- Closes the cable end of a plug: tightened by hand, it seals the joint, clamps the jacket and houses the cable seal.
- Datum: the plug's shoulder, where the nut stops.
- Plug: male thread 19 x 1.5 from 3.3 to 11; ahead of it an O-ring 15.5 x 2 on a 16 neck, centred at 2, wanting 10 to 30 % squeeze.
- Clamp sleeve: 16.8 across at 11, slimming to claws that end at 34. The closed nut must hold the claws to 15.4 across and take 150 N from their ends.
- Seal: silicone, 326 mm³, 5 long, ribs 15.3 across.
- Cable: 11 to 12.5 across.
- Room: 56 long, 33 across.
- V-0, -40 to 125 °C, 100,000 a year.

Tightening by hand needs grip outside and several stepped bores inside, which one moulding in PA6-GF30 V0 gives. Two cheeks form the outside and an unscrewing core the thread.

From the shoulder inward: a 20.6 lead-in takes the O-ring, then a 19.2 mouth squeezes it about 19 %. The thread runs to 12.5. The bore behind is 17.2, below the thread's crests, so the core can unscrew.

From 28.5 to 31.3 a cone shuts the claws into a 15.4 seat. At 34 the bore steps in to 14.9, and that step takes the claws' pull.

The seal sits in this last bore, against a lip 3 thick with a 12.8 hole. The bore is 7.75 long, because a 12.5 mm cable leaves about 48 mm² round it and the rubber needs 326 / 48 = 6.8. Outside, the nut is 24.2 by 23 and 45 long, with four groups of four shallow grooves for the fingers.

CAD program (FreeCAD, mm):

```python
"""Gland nut."""

import FreeCAD as App
import Part
from FreeCAD import Vector
from math import cos, radians, sin, tan

draft = 1
lean = tan(radians(draft))
field_depth = 0.2                                               # blank fields for the ratings
gland_d = 19
nut_w, nut_h, nut_l, nut_grip_l, nut_cone_l = 24.2, 23, 45, 30, 7.5
nut_collar_d, nut_collar_l, nut_end_d, nut_end_r = 21.6, 3, 21.2, 1.2
lip_t, cable_hole = 3, 12.8                                     # for a cable of 11 to 12.5
flute_angles, flutes, flute_step, flute_depth = (59, 121, 239, 301), 4, 7.5, 0.55
nut_label_r, nut_label_angle, nut_label_span, nut_label_w = 8.2, -62, 34, 1.8
nut_mouth_d, nut_mouth_l, nut_lead_d, nut_lead_l = 19.2, 3.4, 20.6, 1.2  # the lead-in is 0.6 wider than the O-ring
nut_thread_l, nut_bore = 12.5, 17.2                             # under the thread's crests, so that the core unscrews
claw_cone, claw_seat_d, claw_end = (28.5, 31.3), 15.4, 34       # the cone shuts the claws on the jacket; a step at their end takes its pull
seal_seat_d = 14.9
tooth_l = 2.6


def polar(r, angle, z=0):
    """The point at a radius and an angle about Z."""
    return Vector(r * cos(radians(angle)), r * sin(radians(angle)), z)


def turned(*outline):
    """A round body about Z from its (radius, z) outline; a third number rounds that corner."""
    points = [Vector(p[0], 0, p[1]) for p in outline]
    section = Part.Face(Part.makePolygon(points + points[:1]))
    body = section.revolve(Vector(0, 0, 0), Vector(0, 0, 1), 360)
    for r, z, radius in (p for p in outline if len(p) == 3):
        corner = [e for e in body.Edges if isinstance(e.Curve, Part.Circle)
                  and abs(e.Curve.Radius - r) < 1e-5 and abs(e.Curve.Center.z - z) < 1e-5]
        body = body.makeFillet(radius, corner)
    return body


lip, cone_end, collar, tail = nut_l - lip_t, nut_grip_l + nut_cone_l, nut_collar_d / 2, nut_end_d / 2

# the grip is a little oval; it and its grooves run out in a cone
oval = Part.Face(Part.Wire(Part.Ellipse(Vector(0, 0, 0), nut_w / 2, nut_h / 2).toShape()))
grooves = []
for angle in (middle + (k - (flutes - 1) / 2) * flute_step for middle in flute_angles for k in range(flutes)):
    centre = Vector(nut_w / 2 * cos(radians(angle)), nut_h / 2 * sin(radians(angle)), 0)
    corners = [centre + polar(flute_depth, angle + turn) for turn in (0, 90, 180, 270)]
    grooves.append(Part.Face(Part.makePolygon(corners + corners[:1])))
grip = oval.cut(grooves).extrude(Vector(0, 0, nut_l))
nut = grip.common(turned((0, 0), (collar, 0), (collar, nut_collar_l), (nut_w / 2 + 0.1, nut_collar_l + 1), (nut_w / 2 + 0.1, nut_grip_l),
                         (tail + 0.1, cone_end), (tail, nut_l, nut_end_r), (0, nut_l)))

# inside: mouth for the O-ring, thread, cone and seat for the claws, seat for the seal, lip
step = (claw_seat_d - seal_seat_d) / 2
nut = nut.cut(turned((0, 0), (nut_lead_d / 2, 0), (nut_mouth_d / 2, nut_lead_l), (nut_mouth_d / 2, nut_mouth_l), (gland_d / 2, nut_mouth_l + 0.3),
                     (gland_d / 2, nut_thread_l), (nut_bore / 2, nut_thread_l), (nut_bore / 2 - (claw_cone[0] - nut_thread_l) * lean, claw_cone[0]),
                     (claw_seat_d / 2 + tooth_l * lean, claw_cone[1]), (claw_seat_d / 2, claw_end),
                     (seal_seat_d / 2, claw_end + step), (seal_seat_d / 2 - (lip - claw_end) * lean, lip, 0.2),
                     (cable_hole / 2, lip), (cable_hole / 2, nut_l), (0, nut_l)))

start, end = nut_label_angle, nut_label_angle + nut_label_span
inner, outer = nut_label_r - nut_label_w / 2, nut_label_r + nut_label_w / 2
a, b, c = (polar(outer, angle, nut_l) for angle in (start, (start + end) / 2, end))
d, e, f = (polar(inner, angle, nut_l) for angle in (end, (start + end) / 2, start))
end_tip = polar(nut_label_r, end, nut_l) + polar(nut_label_w / 2, end + 90)
start_tip = polar(nut_label_r, start, nut_l) + polar(nut_label_w / 2, start - 90)
label = Part.Wire([Part.Arc(*p).toShape() for p in ((a, b, c), (c, end_tip, d), (d, e, f), (f, start_tip, a))])
nut = nut.cut(Part.Face(label).extrude(Vector(0, 0, -field_depth)))

result = nut
Part.show(result)
```
